This cap keeps coolant and knocks off the encoder at the tail of a servo motor and carries its cable socket. Datum: the open rim's face on the axis; angles from the socket.

- Adapter: a nose 61.92 in diameter enters 2.2 mm; a flat gasket lies round it. Six M4 screws on a 78 circle at 45, 75, 165, 195, 285 and 315°.
- Encoder, on soft rubber: 58 across to depth 16, then 50 across to 36. Its plug ends at 44, and its lead loops back to 57.
- M23 socket facing outward at depth 49.5: 25 mm square flange, 17 hole, four M2.5 on a 19.8 square, reaching 4.7 in. No thread may open inside.
- At most 115 deep.
- 3,000 a year; removed whenever an encoder is changed.

A tapered cap with ribs pulls straight off a core, so it is die-cast in A380 with walls of about 2.4 mm. Only the rim, register, socket face and holes are machined.

Inside it is 60.6 deep, 3.6 more than the lead's loop. At depth 16 it leaves the encoder's flange 0.9 mm all round, so the encoder can move on its rubber without touching.

The rim is 92 across and 5 thick under the screw heads. Eighteen ribs, 1.5 mm at the crest, stiffen the thin shell. They leave gaps for the screws, and three short ones end before the socket's seat.

The pad's face stands 31.5 from the axis. The M2.5 holes would break through the wall there, so two ribs inside back them up and leave 2 mm below the drill's point at the closed end and, because of their draft, 1.5 mm at the pair nearer the rim. These ribs begin at 37.2, just behind the encoder's end.

The model, in FreeCAD:

```python
"""Encoder cover."""

import math
import FreeCAD as App
import Part
from FreeCAD import Vector

LEAD = 0.5  # lead-in chamfer
CLEAR = {2.5: 2.7, 3: 3.4, 4: 4.5, 5: 5.5, 6: 6.6, 10: 11}
PITCH = {2.5: 0.45, 3: 0.5, 4: 0.7, 5: 0.8, 6: 1, 8: 1.25}
DIE_DRAFT = 1
PAD_EDGE = 1.2
ADAPTER_NOSE_D = 62
COVER_L, COVER_RIM_D, COVER_RIM_T, COVER_ROOT_D, COVER_END_D, COVER_EDGE = 63, 92, 5, 66, 60, 2.5
COVER_LIP_W, COVER_LIP_H, COVER_PAD_CORNER = 1.8, 1.5, 3
COVER_WALL, COVER_REGISTER_DEEP = 2.4, 3
SOCKET_RIB_W, SOCKET_RIB_H, SOCKET_RIB_AT = 6.6, 22.4, 37.2  # two ribs inside keep the socket's threads blind
COVER_PAD_W = 26
COVER_PAD_H = 31.5
COVER_PAD_CAST_H = 33.2
COVER_SOCKET_AT = 49.5
RIB_STEP, RIB_T, RIB_FLARE, RIB_REACH, RIB_END, SHORT_RIB_END = 15, 1.5, 4, 45, 60, 34
COVER_PCD = 78
COVER_CLOCKS = (45, 75, 165, 195, 285, 315)
COVER_SCREW = 4
LONG_RIBS = [angle for angle in range(2 * RIB_STEP, 360 - RIB_STEP, RIB_STEP) if angle not in COVER_CLOCKS]
SIGNAL_SCREWS = 19.8
SIGNAL_SCREW = 2.5
SIGNAL_HOLE = 17
SIGNAL_THREAD_DEEP = 5.5
ORIGIN, X_AXIS, Z_AXIS = Vector(0, 0, 0), Vector(1, 0, 0), Vector(0, 0, 1)


def tan(degrees):
    return math.tan(math.radians(degrees))


def clock(radius, angle):
    return radius * math.sin(math.radians(angle)), radius * math.cos(math.radians(angle))


def on_circle(pcd, angles):
    return [clock(pcd / 2, angle) for angle in angles]


def corners(width, length):
    return [(x * width / 2, y * length / 2) for x, y in ((1, 1), (-1, 1), (-1, -1), (1, -1))]


def pad_plane(angle, height, z):
    """A face that looks outward at a clock angle, with its y toward the front."""
    x_dir, z_dir = Vector(*clock(1, angle + 90), 0), Vector(*clock(1, angle), 0)
    return App.Placement(Vector(*clock(height, angle), z), App.Rotation(x_dir, Vector(0, 0, -1), z_dir, "ZXY"))


def outline(points, z=0):
    """A closed outline through (x, y) or (x, y, corner radius)."""
    places = [Vector(p[0], p[1], z) for p in points]
    bends = []
    for i, p in enumerate(points):
        here = places[i]
        if len(p) < 3:
            bends.append((here,))
            continue
        back = (places[i - 1] - here).normalize()
        ahead = (places[(i + 1) % len(places)] - here).normalize()
        half = back.getAngle(ahead) / 2
        reach = p[2] / math.tan(half)
        middle = (back + ahead).normalize() * (p[2] / math.sin(half) - p[2])
        bends.append((here + back * reach, here + middle, here + ahead * reach))
    edges = []
    for i, bend in enumerate(bends):
        edges.append(Part.LineSegment(bends[i - 1][-1], bend[0]).toShape())
        if len(bend) == 3:
            edges.append(Part.Arc(*bend).toShape())
    return Part.Wire(edges)


def half_section(*points):
    """A face in the XZ plane through (radius, z) or (radius, z, corner radius)."""
    return Part.Face(outline(points)).rotated(ORIGIN, X_AXIS, 90)


def turned(*points):
    return half_section(*points).revolve(ORIGIN, Z_AXIS, 360)


def tap_drill_depth(size, depth):
    return depth + 2.5 * PITCH[size]


def tapped_hole(size, depth):
    """The room of a blind thread, from z = 0 down, with the tap drill's end."""
    r, deep = (size - PITCH[size]) / 2, tap_drill_depth(size, depth)
    return turned((0, 0), (size / 2, 0), (size / 2, -depth), (r, -depth), (r, -deep), (0, -deep - r * tan(20)))


def rib(start, end, r2):
    """A rib in the YZ plane. Its crest runs from one (radius, z) to another, and it thickens inward to the radius r2, which gives it draft."""
    (r0, z0), (r1, z1), t = start, end, RIB_T
    root = t + 2 * (r0 - r2) * tan(RIB_FLARE)
    profile = Part.Face(outline([(t / 2, r0), (-t / 2, r0), (-root / 2, r2), (root / 2, r2)], z0))
    blade = profile.extrude(Vector(0, r1 - r0, z1 - z0))
    return blade.common(Part.makeBox(2 * root, r0, z1 - z0, Vector(-root, r2, z0)))


COVER_HOLES = on_circle(COVER_PCD, COVER_CLOCKS)
SIGNAL_HOLES = corners(SIGNAL_SCREWS, SIGNAL_SCREWS)
ENCODER_PAD = pad_plane(0, COVER_PAD_H, COVER_SOCKET_AT)


def drafted_block(x, y, width, length, corner, start, end, draft):
    """A block with rounded corners that narrows from z = start to z = end. It is centred on x and begins at y."""
    sections = []
    for z, inset in ((start, 0), (end, abs(end - start) * tan(draft))):
        x0, x1 = x - width / 2 + inset, x + width / 2 - inset
        y0, y1 = y + inset, y + length - inset
        r = corner - inset
        sections.append(outline([(x0, y0, r), (x1, y0, r), (x1, y1, r), (x0, y1, r)], z))
    return Part.makeLoft(sections, True, True)


def socket_pad(width, height, start, end, corner, draft):
    """A drafted pad along z, from the axis out to a height, with its edges rounded. The width is that of its end."""
    pad = drafted_block(0, 0, width + 2 * (end - start) * tan(draft), height, corner, start, end, draft)
    return pad.makeFillet(PAD_EDGE, [e for e in pad.Edges if e.CenterOfMass.z > end - 0.01])


def cover_casting():
    """The ribbed cover as it leaves the die, with stock on the socket's pad and in the register; the rim's face is drawn finished, less its machining stock."""
    rim, root, end = COVER_RIM_D / 2, COVER_ROOT_D / 2, COVER_END_D / 2
    lip, lip_top, floor = rim - 0.2 - COVER_LIP_W, COVER_RIM_T + COVER_LIP_H, COVER_L - COVER_WALL
    pad = socket_pad(COVER_PAD_W, COVER_PAD_CAST_H, COVER_RIM_T, COVER_L, COVER_PAD_CORNER, DIE_DRAFT)
    room = turned((0, 0), (root - COVER_WALL + 0.1, 0), (end - COVER_WALL, floor, 1), (0, floor))
    for side in (1, -1):
        room = room.cut(drafted_block(side * SIGNAL_SCREWS / 2, SOCKET_RIB_H, SOCKET_RIB_W, COVER_PAD_W / 2, 1.5, floor, SOCKET_RIB_AT, 1.5))
    casting = turned((0, 0), (rim, 0), (rim - 0.2, lip_top, 0.8), (lip, lip_top), (lip - 0.3, COVER_RIM_T, 0.8), (root, COVER_RIM_T, 0.8), (end, COVER_L, COVER_EDGE), (0, COVER_L))
    casting = casting.fuse(pad).removeSplitter()
    ribs = []
    for angles, tip in (((-RIB_STEP, 0, RIB_STEP), (COVER_PAD_H + 0.5, SHORT_RIB_END)), (LONG_RIBS, (end - 0.2, RIB_END))):
        blade = rib((RIB_REACH + 0.2, COVER_RIM_T - 0.5), tip, end - 1)
        ribs += [blade.rotated(ORIGIN, Z_AXIS, angle) for angle in angles]
    return casting.multiFuse(ribs).removeSplitter().cut(room).removeSplitter()


def cover_register():
    return [(ADAPTER_NOSE_D / 2 + LEAD, 0), (ADAPTER_NOSE_D / 2, LEAD), (ADAPTER_NOSE_D / 2, COVER_REGISTER_DEEP)]


cover = cover_casting()
cover = cover.cut(turned((0, 0), *cover_register(), (0, COVER_REGISTER_DEEP)))
for x, y in COVER_HOLES:
    cover = cover.cut(Part.makeCylinder(CLEAR[COVER_SCREW] / 2, COVER_L + 2, Vector(x, y, -1)))

socket_l = 2 * (COVER_SOCKET_AT - SHORT_RIB_END)
socket = [
    Part.makeBox(2 * COVER_PAD_W, socket_l, 5, Vector(-COVER_PAD_W, -socket_l / 2, 0)),
    Part.makeCylinder(SIGNAL_HOLE / 2, 10, Vector(0, 0, -10)),
]
socket += [tapped_hole(SIGNAL_SCREW, SIGNAL_THREAD_DEEP).translated(Vector(x, y, 0)) for x, y in SIGNAL_HOLES]
for tool in socket:
    cover = cover.cut(tool.transformed(ENCODER_PAD.toMatrix()))

result = cover.removeSplitter()
Part.show(result)
```
